- Connects a link of a digging arm to the two servos of its joint. The same piece serves shoulder and elbow.
- Datum: the joint's axis, and the middle between the servos.
- Servo horns: 26 across, with outer faces ±44.9 from the middle. Each has eight M2.5 threads on a 22 circle and a 6 mm centring recess.
- Stub axles, at the shoulder only: one is screwed to each horn, 29 across, with this piece between. Its 6 mm pilot passes through into the horn's recess.
- Link: its end face is square to the arm, 51 from the axis and up to 40 across. It has four M3 threads on a 20 square.
- Servo cases reach 45 behind the axis and are 33.5 high, with 3 mm corners. They stand 0.8 apart, and until their feet are screwed tight each can shift 0.4 either way along the axis. The joint swings up to 135° each way from straight.
- Torque: 14 N m when digging; 26 at stall, shared by both horns.
- Two joints an arm, 4 pieces a year.

A U of bent sheet reaches round both servos and ends in a flat base for the link. I cut it by laser from 5 mm aluminium 5052-H32, which takes the 7.5 mm inside bends, and fold it.

The legs stand 89.8 mm apart inside, on the horns, and are 34 wide. The servos' shift takes up a fold that is up to 0.8 mm too wide or too narrow. Their ends are round about the axis. The base's inner face lies 46 mm from the axis. At full fold the servos' rounded corners reach 42.4 mm toward it, so 3.6 mm stays free at the base, and 2.6 mm in its bends.

At stall each leg brings 13 N m into the base, where it acts as torsion: 13,000/(0.30 × 34 × 5²) = 51 MPa of shear. The 5 mm thickness keeps that well below the sheet's strength.

The 6 mm pilot holes are reamed after folding, in a jig, so that both legs line up. Eight 3 mm holes round each leave the M2.5 screws some play. The base has four 3.4 mm holes and a 10 mm bore.

CAD program (build123d, mm):

```python
"""Fork. Drawn about the joint's axis, its base toward x."""

import math
from build123d import *

X, Y, Z = Vector(1, 0, 0), Vector(0, 1, 0), Vector(0, 0, 1)
SIDES = (-1, 1)
CLEAR = {2.5: 2.9, 3: 3.4, 4: 4.5, 5: 5.5, 6: 6.6, 8: 9}  # clearance holes
SERVO_L = (58.5, 33.5, 40, 13.5)
HORN_H = 4.5
HORN_CIRCLE = 22
HORN_HOLES = 8
HORN_RECESS = (6, 2.5)
PAIR_GAP = 0.8
PAIR_Y = SERVO_L[2] + PAIR_GAP / 2
FORK_Y, FORK_T, FORK_R, FORK_W, FORK_BASE = PAIR_Y + HORN_H, 5, 7.5, 34, 46
PLUG_BORE = 10
PLUG_SCREWS = 20


def facing(point, way, along=None):
    """A place at a point, with its z along way."""
    way = Vector(way).normalized()
    return Location(Plane(point, x_dir=along or (Y if abs(way.X) > 0.9 else X - way * way.X), z_dir=way))


def ring(diameter, count, z, start=0):
    angles = [math.radians(start + 360 * k / count) for k in range(count)]
    return [(diameter / 2 * math.cos(a), diameter / 2 * math.sin(a), z) for a in angles]


def grid(size, z, centre=(0, 0)):
    return [(centre[0] + i * size[0] / 2, centre[1] + k * size[1] / 2, z) for i in SIDES for k in SIDES]


def bore(points, way, d, depth, mode=Mode.SUBTRACT):
    """Holes from points on a face that looks along way; with Mode.ADD, pins and bosses."""
    with Locations(*[facing(p, way) for p in points]):
        Cylinder(d / 2, depth, align=(Align.CENTER, Align.CENTER, Align.MAX), mode=mode)


def prism(sketch, way, start, end, mode=Mode.ADD):
    """Extrudes a sketch that lies through the origin, from start to end along way."""
    extrude(Pos(way * start) * sketch, end - start, dir=way, mode=mode)


def strip(path, thickness, radius, plane):
    """The section of bent sheet: one face follows the path, and the metal lies to its left. There is one radius for all bends, or one for each."""
    points = [Vector(p) for p in path]
    lefts = [Z.cross(b - a).normalized() for a, b in zip(points, points[1:])]
    mitres = [lefts[0], *((a + b) / (1 + a.dot(b)) for a, b in zip(lefts, lefts[1:])), lefts[-1]]
    others = [p + m * thickness for p, m in zip(points, mitres)]
    with BuildSketch() as sketch:
        add(Face(Wire.make_polygon(points + others[::-1])))
        for k, bend in enumerate(radius if isinstance(radius, tuple) else [radius] * (len(points) - 2), 1):
            inner, outer = (others[k], points[k]) if lefts[k - 1].cross(lefts[k]).Z > 0 else (points[k], others[k])
            fillet(sketch.vertices().sort_by_distance(inner)[0], bend)
            fillet(sketch.vertices().sort_by_distance(outer)[0], bend + thickness)
    return plane * sketch.sketch


PLUG_HOLES = [(y, z) for y, z, _ in grid((PLUG_SCREWS, PLUG_SCREWS), 0)]
FORK_HORN_HOLES = [(x, z) for x, z, _ in ring(HORN_CIRCLE, HORN_HOLES, 0)]

with BuildPart() as fork:
    prism(strip([(-FORK_W / 2, FORK_Y), (FORK_BASE, FORK_Y), (FORK_BASE, -FORK_Y), (-FORK_W / 2, -FORK_Y)], FORK_T, FORK_R, Plane.XY), Z, -FORK_W / 2, FORK_W / 2)
    with BuildSketch(Plane.XZ):
        with Locations((FORK_BASE, 0)):
            SlotCenterToCenter(2 * FORK_BASE, FORK_W)
    extrude(amount=FORK_Y + FORK_T, both=True, mode=Mode.INTERSECT)
    bore([(x, FORK_Y + FORK_T, z) for x, z in FORK_HORN_HOLES], Y, 3, 2 * (FORK_Y + FORK_T))
    bore([(0, FORK_Y + FORK_T, 0)], Y, HORN_RECESS[0], 2 * (FORK_Y + FORK_T))
    bore([(FORK_BASE + FORK_T, y, z) for y, z in PLUG_HOLES], X, CLEAR[3], FORK_T)
    bore([(FORK_BASE + FORK_T, 0, 0)], X, PLUG_BORE, FORK_T)

result = fork.part
```
